Design a pull handle for the front of a heavy rack-mounted battery. Each battery has two, one near each side, and people use them to slide it out of the cabinet. In the worst case the whole battery hangs from both, which puts 280 N on each, straight out from the panel.

The handle stands upright on a flat steel panel with two 4.5 mm holes, 100 mm apart. Panel and backing plate are 4.5 mm thick together, and both holes can be reached from behind. Nothing may show or stick out at the front besides the handle itself.

The cabinet door closes 58 mm ahead of the panel. Four fingers have to fit behind the grip. It is used indoors and handled often, so the surface must resist wear and rust. Make it for 6,000 pieces a year.

A pull of 280 N on a grip 100 mm long is a bending problem. I take 8 mm round rod in S235 steel. As a simple beam it carries 280 x 100 / 4 = 7,000 N mm on a section modulus of 50 mm³, so 140 MPa against a yield of 235 MPa.

The rod is bent to a U with a centre-line radius of 16 mm. Its centre stands 41 mm off the panel, which leaves 37 mm for the fingers and puts the outside at 45 mm, 13 mm short of the door.

Both ends are cut square, sit directly on the panel and are tapped M4, 12 mm deep. Screws from behind leave the front clean. Each carries 140 N of the pull, and more because its foot is held flat and pries. As a stiff frame the U brings up to 280 x 100 / (8 x (2 + 41 / 100)) = 1,450 N mm to each foot, and over the 4 mm from screw to edge that adds about 360 N. The 500 N together make about 65 MPa in the thread's core, where even a screw of class 4.8 yields only at 320 MPa. Chrome plating gives the surface that hands and damp need.

CAD program (OpenSCAD, mm):

```openscad
// Handle.

$fn = 96;

PITCH = [[3, 0.5], [4, 0.7], [5, 0.8], [6, 1], [8, 1.25]];
HANDLE_CENTRES = 100;
HANDLE_D = 8;
HANDLE_REACH = 41;
HANDLE_R = 16;
HANDLE_TAP = 12;
DOWN = [180, 0, 0];
eps = 0.01;

// The room of a blind thread, with its tap drill's point, from z = 0 down.
module tapped_hole(d, depth) {
    pitch = lookup(d, PITCH);
    core = round((d - pitch) * 10) / 10 / 2;
    drilled = depth + 3 * pitch;
    point = core / tan(59);
    rotate_extrude()
        polygon([
            [0, eps], [0, -drilled - point], [core, -drilled],
            [core, -depth], [d / 2, -depth], [d / 2, eps]
        ]);
}

y = HANDLE_CENTRES / 2;

// One leg with its bend, on the +y side.
module leg() {
    translate([0, y, 0])
        cylinder(d = HANDLE_D, h = HANDLE_REACH - HANDLE_R + eps);
    translate([0, y - HANDLE_R, HANDLE_REACH - HANDLE_R])
        rotate([90, 0, 90])
            rotate_extrude(angle = 90)
                translate([HANDLE_R, 0])
                    circle(d = HANDLE_D);
}

difference() {
    union() {
        leg();
        mirror([0, 1, 0]) leg();
        translate([0, 0, HANDLE_REACH])
            rotate([90, 0, 0])
                cylinder(d = HANDLE_D, h = 2 * (y - HANDLE_R + eps), center = true);
    }
    for (v = [-y, y])
        translate([0, v, 0])
            rotate(DOWN)
                tapped_hole(4, HANDLE_TAP);
}
```
